This is the backbone of a carton gripper under a robot's wrist, 400 a year; x runs forward from the wrist's axis. Above, it takes an adapter (120 mm spigot, eight M8 on 164 mm at ±30°, ±75°, ±105° and ±150°, 8 mm pin at x = 82), valve gear on M5 at x = -335, -326, -245 and -212, a chain bracket at x = -170, y = 188, and two brackets with M8 from below at x = 47 and 137, y = ±134, whose cylinders pass down outside y = ±144 from x = 32 to 152; below, it takes 20 mm rails at y = ±170 from x = -518 to -78, an air cylinder on M5 at x = -486 and -74, y = ±22, and a plate on M8 at x = -40, y = ±70 and ±180. Hoses need 80 mm ways at x = -112, y = ±88, and the load at that section is 176 N m.

Everything bolts to one piece, so positions come from one set of milled faces. I mill it from 15 mm rolled 6061-T6. It is light, which matters at the end of an arm, and thick enough for the M5 and M8 threads.

The weakest section runs through the two hose holes, where 240 mm of width is left. Its modulus is 240 x 15² / 6 = 9,000 mm³, so 176 N m gives 20 MPa, and slightly more with the rail seats taken off.

The outline follows the neighbours. In front it narrows to 286 mm, and the two cylinders pass beside it with 1 mm to spare. At the rear, two ears run out to x = -524 to carry the rails' ends, and the middle stops 24 mm earlier. Two slots, 128 x 42 mm, take out 0.4 kg.

The rails lie in seats 2 mm deep. The right seat's inner shoulder is the datum. The left seat leaves 1 mm each side, so that rail can be set from the other and the slides don't bind.

The model, in CadQuery:

```python
"""Top plate."""

import math
import cadquery as cq


def polar(r, angle, centre=(0, 0)):
    return centre[0] + r * math.cos(math.radians(angle)), centre[1] + r * math.sin(math.radians(angle))


def grid(us, vs):
    return [(u, v) for u in us for v in vs]


def both(half, centre=0):
    return centre - half, centre + half


def mirrored(half):
    """An outline from its half, mirrored in the second coordinate."""
    return half + [(x, -y) for x, y in half[::-1]]


PITCH = {3: 0.5, 4: 0.7, 5: 0.8, 6: 1, 8: 1.25, 10: 1.5, 12: 1.75, 20: 2.5}
CLEAR = {3: 3.4, 4: 4.5, 5: 5.5, 6: 6.6, 8: 9, 10: 11, 12: 13.5}  # ISO 273, medium
LEAD = 0.5  # lead-in chamfers
POINT = 140  # drill point
RUN_OUT = 3  # pitches of drilled hole under a thread
TOP = (-170, -155)
ADAPTER_SPIGOT, ADAPTER_CIRCLE = 120, 164  # the gripper comes off this flange in one piece
ADAPTER_TAPS = [polar(ADAPTER_CIRCLE / 2, side * a) for side in (-1, 1) for a in (30, 75, 105, 150)]
FOOT_DOWEL = [(ADAPTER_CIRCLE / 2, 0)]
RAIL_Y, RAIL_X, RAIL_LENGTH, RAIL_HOLES = 170, -298, 440, range(-180, 181, 60)  # size 20 profile rail
RAIL_HALF_WIDTH = 10
GUIDE_SEAT, GUIDE_PLAY = 2, {-1: 0.02, 1: 1}  # the right rail and its carriages are pushed to the inner shoulders of their milled seats; the left ones are set from them
SEAT_CUTTER = 16
FORK_CYLINDER_SCREWS = grid((-486, -74), both(22))
PAD_AT = (92, 171)
PAD_BODY = (120, 54)
MOUNT_Y = (PAD_AT[1] - PAD_BODY[1] / 2 - 20, PAD_AT[1] - PAD_BODY[1] / 2)
STRIPPER_SCREWS = grid([-40], (-180, -70, 70, 180))
VALVES_AT, VALVE_SCREWS = (-245, 33), grid([0], both(105))
MODULE_AT, MODULE_SCREWS = (-326, 25), grid([0], both(98))
VALVE_PLATE_TAPS = grid((-335, -212), (-118, 170))
VALVE_TAPS = [(at[0] + u, at[1] + v) for at, screws in ((VALVES_AT, VALVE_SCREWS), (MODULE_AT, MODULE_SCREWS)) for u, v in screws]
CHAIN_END_X = -170
CHAIN_FOOT_Y = 188
STANDING_CHAIN_TAPS = grid(both(15, CHAIN_END_X), [CHAIN_FOOT_Y])
TOP_MOUNT_HOLES = grid(both(45, PAD_AT[0]), both(sum(MOUNT_Y) / 2))
HOSE_HOLES = grid([-112], both(88))
OUTLINE = mirrored([(-500, -132), (-524, -132), (-524, -200), (26, -200), (26, -MOUNT_Y[1] + 1), (156, -MOUNT_Y[1] + 1)])
OUTER_CORNERS = "(<X or >X or <Y or >Y)"


def tip(d):
    return d / 2 / math.tan(math.radians(POINT / 2))


def pocket(u, v, depth, r):
    """A milled pocket or window from the underside, between two limits of x and y."""
    return (
        cq.Workplane("XY", origin=(sum(u) / 2, sum(v) / 2, TOP[0]))
        .rect(u[1] - u[0], v[1] - v[0])
        .extrude(depth)
        .edges("|Z")
        .fillet(r)
    )


def blind_hole(d, depth, drill, deep):
    """A finished hole over the deeper one of the drill that goes first."""
    return (
        cq.Workplane("XZ")
        .polyline([(0, 0), (d / 2, 0), (d / 2, -depth), (drill / 2, -depth), (drill / 2, -deep), (0, -deep - tip(drill))])
        .close()
        .revolve(360, (0, 0), (0, 1))
        .val()
    )


def blind_tap(d, depth):
    return blind_hole(d, depth, round(d - PITCH[d] + 0.01, 1), depth + RUN_OUT * PITCH[d])


plate = (
    cq.Workplane("XY", origin=(0, 0, TOP[1]))
    .polyline(OUTLINE)
    .close()
    .extrude(TOP[0] - TOP[1])
    .edges(f"|Z and (not {OUTER_CORNERS})")
    .fillet(9)
    .edges(f"|Z and {OUTER_CORNERS}")
    .fillet(3)
)

# seat of the adapter's spigot
plate = (
    plate.pushPoints([(0, 0)])
    .hole(ADAPTER_SPIGOT, 5)
    .faces(">Z")
    .edges(cq.selectors.RadiusNthSelector(-1))
    .chamfer(LEAD)
)

# windows
for y in both(92):
    plate = plate.cut(pocket((-470, -342), both(21, y), TOP[1] - TOP[0], 20.9))

# rail seats
for side, play in GUIDE_PLAY.items():
    seat_x = (RAIL_X - RAIL_LENGTH / 2 - 16, RAIL_X + RAIL_LENGTH / 2 + 9)
    seat_y = sorted(side * (RAIL_Y + v) for v in (-RAIL_HALF_WIDTH - play, RAIL_HALF_WIDTH + GUIDE_PLAY[1]))
    plate = plate.cut(pocket(seat_x, seat_y, GUIDE_SEAT, SEAT_CUTTER / 2 + 0.5))

# through holes
plate = (
    plate.pushPoints(ADAPTER_TAPS + STRIPPER_SCREWS)
    .hole(8)
    .pushPoints(TOP_MOUNT_HOLES)
    .hole(CLEAR[8])
    .pushPoints(HOSE_HOLES)
    .hole(80)
    .pushPoints(grid([RAIL_X + x for x in RAIL_HOLES], both(RAIL_Y)) + FORK_CYLINDER_SCREWS)
    .hole(5)
)

# blind holes in the upper face
dowel_hole = blind_hole(8, 9, 8 - 0.2, 9 + 2)
deep_tap = blind_tap(5, 10)
short_tap = blind_tap(5, 8.5)
plate = (
    plate.pushPoints(FOOT_DOWEL)
    .cutEach(lambda loc: dowel_hole.moved(loc), True)
    .pushPoints(STANDING_CHAIN_TAPS + VALVE_TAPS)
    .cutEach(lambda loc: deep_tap.moved(loc), True)
    .pushPoints(VALVE_PLATE_TAPS)
    .cutEach(lambda loc: short_tap.moved(loc), True)
)

result = plate
```
